Three of these in each hexacopter, 450 a year, hold the root of an arm tube between the hub's two decks. The datum is the point where a vertical pin line crosses the tube's axis. The tube, 23 mm outside and 20 mm inside, starts 12 mm inboard of it, rises 4° outboard, and has 3.2 mm holes above and below on the pin line; power leads leave its inner end. The decks' facing surfaces lie 16.5 mm above and below the datum and end 15.5 mm outboard. Each has M3 holes at ±12 mm along the arm and ±14 mm across, and a triangular window with corners 7 mm from the pin line, one pointing outboard. A battery plug may stand 19.6 mm to the side. The rotor lifts with 49 N, 262 mm out, in air of -10 to 40 °C.

The grip must hold 49 N x 262 mm = 12.8 N m and still let go for repair. The block is moulded in PA6-GF30, then bored to 23.05 mm and slit 0.8 mm wide through one flank. Taking up the bore's play closes the slit by only π x 0.05 = 0.16 mm. The two deck screws on that flank do it, pulling against 10 mm threaded inserts set in from below.

A nose carries the bore to 21 mm outboard, so the tube is held over 33 mm. Inboard, a shoulder narrows the way to 19 mm, less than the tube's bore, and keeps the leads off its cut edge.

Recesses 0.6 mm deep let M3 x 6 pin screws end flush with the tube's bore. Small lugs on both faces locate the block in the triangular windows. At 36 mm wide it clears the plug by 1.6 mm. It is cored from above and below, leaving 2.2 mm side walls, a 2.4 mm ring round the bore and a boss at each screw.

The part in build123d (millimetres):

```python
"""Left root clamp."""

import math
from build123d import *

DIHEDRAL = 4  # the arms rise, and the rotors lean inward
HUB_GAP = 33
M3_CLEAR = 3.2
INSERT_D = 4
INSERT_LONG = 10
INSERT_TAPER = 0.2
DRAFT, CORE_DRAFT = 1, 0.6  # on the moulded pieces, and on their long cores
LEAN, CORE_LEAN = (math.tan(math.radians(a)) for a in (DRAFT, CORE_DRAFT))
HUB_R = 108
PIN_R, PIN_WINDOW = 92.5, 7  # the screw that pins a tube, and its three-cornered window
TUBE_D = 23
CLAMP_SHOULDER = -12.5
PIN_SEAT, PIN_SINK = 6.2, 0.6  # so deep, the pin screws end flush with the tube's bore
CLAMP_L, CLAMP_W = 2 * (HUB_R - PIN_R), 36
CLAMP_NOSE, CLAMP_NOSE_D = 5.5, 25
CLAMP_AXIS, CLAMP_MOUTH = Plane.YZ.rotated((0, -DIHEDRAL, 0)), CLAMP_L / 2 + CLAMP_NOSE
CLAMP_BORE, CLAMP_WIRE_WAY, CLAMP_SLIT = TUBE_D + 0.05, 19, 0.8  # the slit gives under 0.2 before the tube is tight
CLAMP_SCREWS = (24, 28)
CLAMP_WALL, CLAMP_FRONT, CLAMP_RING, CLAMP_PIN_BOSS, CLAMP_BOSS = 2.2, 1.4, 2.4, 10, 7.2  # cored out under the plates
LUG, LUG_H, LUG_PLAY = (3.2, 4.6), 1.2, 0.1  # pilots in the corners of the plates' three-cornered windows
UP = (Align.CENTER, Align.CENTER, Align.MIN)
DOWN = (Align.CENTER, Align.CENTER, Align.MAX)


def rounded(corners, radius=0):
    """A polygon with round corners; a corner may bring its own radius as a third number."""
    points = [c[:2] for c in corners]
    area = sum(a[0] * b[1] - a[1] * b[0] for a, b in zip(points, points[1:] + points[:1]))
    with BuildSketch(mode=Mode.PRIVATE) as shape:
        Polygon(*(points if area > 0 else points[::-1]), align=None)
        for c in corners:
            if r := c[2] if len(c) > 2 else radius:
                fillet(shape.vertices().sort_by_distance((*c[:2], 0))[0], r)
    return shape.sketch


def lathe_form(profile):
    """A solid of revolution about z from (radius, height) corners."""
    with BuildPart(mode=Mode.PRIVATE) as form:
        with BuildSketch(Plane.XZ):
            Polygon(*profile, align=None)
        revolve(axis=Axis.Z)
    return form.part


def drafted_section(w, h):
    """A rectangle whose sides lean in from a parting line across its middle."""
    top = w / 2 - LEAN * h / 2
    return rounded([(w / 2, 0), (top, h / 2), (-top, h / 2), (-w / 2, 0), (-top, -h / 2), (top, -h / 2)])


def round_section(d):
    """A circle in six arcs, one for each side of a drafted section."""
    with BuildSketch(mode=Mode.PRIVATE) as section:
        with BuildLine():
            for start, size in ((0, 45), (45, 90), (135, 45), (180, 45), (225, 90), (315, 45)):
                CenterArc((0, 0), d / 2, start, size)
        make_face()
    return section.sketch


def cored_hole(d, below, above):
    """What two tapered pins leave, which meet at z = 0."""
    return lathe_form([(0, -below), (d / 2 + CORE_LEAN * below, -below), (d / 2, 0), (d / 2 + CORE_LEAN * above, above), (0, above)])


def clamp_body():
    """As it leaves the mould, but for the bore. Origin where the pin crosses the tube's axis."""
    block, ring, half = drafted_section(CLAMP_W, HUB_GAP), round_section(CLAMP_NOSE_D), HUB_GAP / 2
    screw_hole = cored_hole(M3_CLEAR, half, half)
    flank = lambda x: (PIN_WINDOW - x - 2 * LUG_PLAY) * math.tan(math.radians(30))
    lug = rounded([(LUG[0], -flank(LUG[0])), (LUG[1], -flank(LUG[1])), (LUG[1], flank(LUG[1])), (LUG[0], flank(LUG[0]))])
    with BuildPart() as pockets:
        with BuildSketch() as plan:
            with Locations(((CLAMP_WALL - CLAMP_FRONT) / 2, 0)):  # the nose backs the thinner front wall
                Rectangle(CLAMP_L - CLAMP_WALL - CLAMP_FRONT, CLAMP_W - 2 * CLAMP_WALL)
            Rectangle(CLAMP_L, CLAMP_WALL, mode=Mode.SUBTRACT)
            Circle(CLAMP_PIN_BOSS / 2, mode=Mode.SUBTRACT)
            with GridLocations(*CLAMP_SCREWS, 2, 2):
                Circle(CLAMP_BOSS / 2, mode=Mode.SUBTRACT)
            fillet(plan.vertices(), 1)
        extrude(amount=half, both=True, taper=-CORE_DRAFT)
        with Locations(CLAMP_AXIS):
            Cylinder(CLAMP_BORE / 2 + CLAMP_RING, 2 * CLAMP_L, mode=Mode.SUBTRACT)
    with BuildPart() as body:
        with BuildSketch(Plane.YZ.offset(CLAMP_L / 2)) as front:
            add(block)
        with BuildSketch(CLAMP_AXIS.offset(CLAMP_MOUTH)):
            add(ring)
        loft(ruled=True)
        extrude(front.sketch, amount=-CLAMP_L)
        with BuildSketch(Plane.XZ):
            with Locations((CLAMP_L / 2, 0)):
                add(drafted_section(2 * CLAMP_L, HUB_GAP + 2))
        extrude(amount=CLAMP_W, both=True, mode=Mode.INTERSECT)
        add(pockets.part, mode=Mode.SUBTRACT)
        with GridLocations(*CLAMP_SCREWS, 2, 2):
            add(screw_hole, mode=Mode.SUBTRACT)
            with Locations((0, 0, -half)):
                Cone(INSERT_D / 2, (INSERT_D - INSERT_TAPER) / 2, INSERT_LONG, align=UP, mode=Mode.SUBTRACT)
        Hole(INSERT_D / 2)
        with Locations((0, 0, half), (0, 0, -half)):
            Cylinder(PIN_SEAT / 2, 2 * PIN_SINK, mode=Mode.SUBTRACT)
        for face in (Plane.XY.offset(half), Plane.XY.rotated((180, 0, 0)).offset(half)):
            with BuildSketch(face):
                with PolarLocations(0, 3):
                    add(lug)
            extrude(amount=LUG_H, taper=8)
    return body.part


slit_side = 1

body = clamp_body()
with BuildPart() as clamp:
    add(body)
    with Locations(CLAMP_AXIS.offset(CLAMP_SHOULDER)):  # the shoulder keeps the wires off the tube's edge
        Cylinder(CLAMP_BORE / 2, 2 * CLAMP_L, align=UP, mode=Mode.SUBTRACT)
        Cylinder(CLAMP_WIRE_WAY / 2, CLAMP_L, mode=Mode.SUBTRACT)
    with Locations(CLAMP_AXIS.offset(CLAMP_MOUTH)):
        Cone(CLAMP_BORE / 2 - 0.3, CLAMP_BORE / 2 + 0.3, 0.6, align=DOWN, mode=Mode.SUBTRACT)
    with Locations(CLAMP_AXIS * Pos(slit_side * CLAMP_W / 2, 0)):
        Box(CLAMP_W, CLAMP_SLIT, 2 * CLAMP_L, mode=Mode.SUBTRACT)

result = clamp.part
```
